In our thermoelectric chiller, coolant enters and leaves each cold plate through a small manifold. It joins a flat aluminium tube to a round one on the same axis. Zero is the manifold's mouth. The flat tube is 48 x 8.4 mm with round edges and seven 4 mm bores at 6 mm pitch; its end lies 6 mm inside the mouth. The round tube, 10 mm outside and 8 mm inside, comes from behind and ends 17 mm from the mouth. Hot plates lie above and below, 15 mm apart, and must not be touched. A foam seal begins 25.5 mm behind the mouth. The next one is centred 68 mm sideways; a thermal cut-out and a sensor are bonded in between. Coolant is water with glycol, -5 to 45 °C, 3 L/min, tested at 1.5 bar. No copper may be wetted. Both joints are permanent. We need 2,400 a year.

Both tubes are aluminium and the joints are permanent, so this is a 6061 block brazed to them in a furnace, then solution-treated, quenched and aged to T6. It is milled: 2,400 small blocks a year with plain pockets need no casting tool.

The block is 54 x 13 x 24 mm. At 13 mm thick it stays 1 mm clear of each hot plate, and still has 1.4 mm of wall beside the round tube's socket.

The flat socket is 48.2 x 8.6 mm and 6 mm deep, which leaves a braze gap of 0.1 mm a side. Its round ends suit both the tube and the cutter. Behind it a chamber, 44 x 6 mm and 8 mm deep, spans all seven bores, which take up 40 mm.

The round socket is 10.2 mm wide and 7 mm deep. An 8 mm bore leads on from it and breaks 2 mm into the chamber; the step between them stops the tube.

The model, in build123d:

```python
"""Port header, stood on end: the mouth is at z = 0 and faces up, and the hot plates lie to either side in y."""

from build123d import *

CUT = Mode.SUBTRACT
FLAT_W = 48
FLAT_T = 8
HEADER_H = 24
HEADER_T = 13
PORT_L = 54
SOCKET, CHAMBER, BRAZE_GAP = 6, (44, 6, 14), 0.2  # the gap of both sides together
RAW_T = FLAT_T + 0.4
TUBE_D = 10
TUBE_WALL = 1
TUBE_IN = 7


def off(places, z):
    return [p * Pos(0, 0, z) for p in places]


def rod(d, z0, z1, places=(Pos(),), mode=Mode.ADD):
    with Locations(*off(places, (z0 + z1) / 2)):
        Cylinder(d / 2, abs(z1 - z0), mode=mode)


def slab(size, z0, z1, places=(Pos(),), mode=Mode.ADD):
    with Locations(*off(places, (z0 + z1) / 2)):
        Box(*size, abs(z1 - z0), mode=mode)


def header(length, sockets):
    slab((length, HEADER_T), -HEADER_H, 0)
    for long, wide, deep in ((FLAT_W + BRAZE_GAP, RAW_T + BRAZE_GAP, SOCKET), CHAMBER):
        with BuildSketch() as pockets, Locations(*[(x, 0) for x in sockets]):
            SlotOverall(long, wide)
        extrude(pockets.sketch, -deep, mode=CUT)


with BuildPart() as port:
    header(PORT_L, [0])
    rod(TUBE_D - 2 * TUBE_WALL, -HEADER_H, 2 - CHAMBER[2], mode=CUT)
    rod(TUBE_D + BRAZE_GAP, -HEADER_H, TUBE_IN - HEADER_H, mode=CUT)

result = port.part
```
